Two of these, one on each side of a travelling nut, pull the crank of a prosthetic digit. Taking the nut's cross axis as datum, each fits over a 2.97 mm trunnion there and a parallel 2 mm pin 18 mm away; sideways it has the space from 3.0 to 4.5 mm off the digit's mid-plane, and round the 2 mm pin there is a roof 2.96 mm from the pin's axis. Each carries up to 660 N in tension and a smaller push when the digit opens, tilts by up to about 4° while the crank turns through 90°, runs indoors without a seal, and is needed 1,500 times a year.

The pair must share the load, so equal length matters more than anything else. I laser-cut the links flat from 1.2 mm spring steel 301, then drill and ream both eyes in one jig, which fixes the 18 mm.

The weakest section is across the trunnion's eye: (5 − 3) × 1.2 = 2.4 mm², or 275 MPa at 660 N, modest for spring strip. The 3 mm wide bar between the eyes sees 183 MPa. Both eyes are 5 mm across. This leaves 1 mm of metal round the 3 mm hole and stays 0.46 mm under the roof at the other end.

The holes are 3.00 and 2.05 mm, so both ends turn freely. In the 1.5 mm space the link keeps 0.3 mm of side play in all.

The model, in CadQuery:

```python
"""Drive link."""

import cadquery as cq

DOWEL_RUN = 2.05
DRIVE_LENGTH = 18
DRIVE_T = 1.2
DRIVE_W = 3
DRIVE_EYE_R = 2.5
TRUNNION_D = 3

eyes = (
    cq.Workplane("XY")
    .pushPoints([(0, 0), (DRIVE_LENGTH, 0)])
    .circle(DRIVE_EYE_R)
    .extrude(DRIVE_T)
)

link = (
    cq.Workplane("XY")
    .box(DRIVE_LENGTH, DRIVE_W, DRIVE_T, centered=(False, True, False))
    .union(eyes)
    .faces(">Z")
    .workplane(origin=(0, 0, 0))
    .hole(TRUNNION_D)
    .center(DRIVE_LENGTH, 0)
    .hole(DOWEL_RUN)
)

result = link
```
